A small instrument stand grips a flat steel platen with permanent magnets that can be switched off, and this piece leads the flux of two of them down to the platen. It fills a pocket in the non-magnetic base, 21.2 by 10.2 mm with 3.1 mm corners and 1.5 mm deep from the sole. From the pocket's centre, one 6 mm magnet of 1.4 T stands on it 6.9 mm along the length; another turns in above it 6.9 mm the other way and 1.4 mm to either side. An M2 countersunk screw, its head 4.5 mm across, passes upward through it 2.1 mm from the centre, on the first magnet's side, and must not touch the platen. Each piece pulls about 5 N, yet must let go cleanly and never bear. The stand is used indoors and handled daily; 1,200 pieces are needed a year.

The piece must carry flux and stay just clear of the platen. Low-carbon DC01 sheet does that cheaply. A magnet's flux spreads into the plate through a ring of π × 6 × 1.35 = 25 mm², so even 1.4 T over the magnet's 28 mm² gives only 1.6 T in the steel.

The outline, 21 x 10 mm with 3 mm corners, is cut by laser and leaves 0.1 mm all round in the pocket. The face is then ground to leave 1.35 mm. In a 1.5 mm pocket that puts it 0.15 mm behind the sole, so the base bears and the pole doesn't stick.

The 90 degree countersink is 4.4 mm across at the ground face. It lets the screw's head lie about 0.1 mm behind the sole. Nickel plating keeps rust off in daily handling.

The part in FreeCAD (millimetres):

```python
"""Pole shoe."""

import FreeCAD as App
import Part
from FreeCAD import Vector

M2_CLEAR = 2.2
M2_SINK = 4.7
SHOE_L, SHOE_W, SHOE_T, SHOE_R = 21, 10, 1.5, 3  # four iron poles in the sole
AIR_GAP = 0.15  # the brass sole bears and the poles stand back, so that the base lets go
SHOE_RIB, SHOE_PLAY = 1, 0.1  # brass between the poles
SHOE_X = (SHOE_L + SHOE_RIB) / 2 + SHOE_PLAY
SOLE_SCREW_X = 13.2
SHOE_SCREW = Vector(SOLE_SCREW_X - SHOE_X, 0, 0)

shoe = Part.makeBox(SHOE_L, SHOE_W, SHOE_T - AIR_GAP, Vector(-SHOE_L / 2, -SHOE_W / 2, AIR_GAP))
corners = [e for e in shoe.Edges if e.BoundBox.ZLength > SHOE_T / 2]
shoe = shoe.makeFillet(SHOE_R, corners)

# 90 degree countersink, open towards -z
shoe = shoe.cut(Part.makeCylinder(M2_CLEAR / 2, 2 * SHOE_T, SHOE_SCREW))
shoe = shoe.cut(Part.makeCone(M2_SINK / 2, 0, M2_SINK / 2, SHOE_SCREW))

result = shoe
Part.show(result)
```
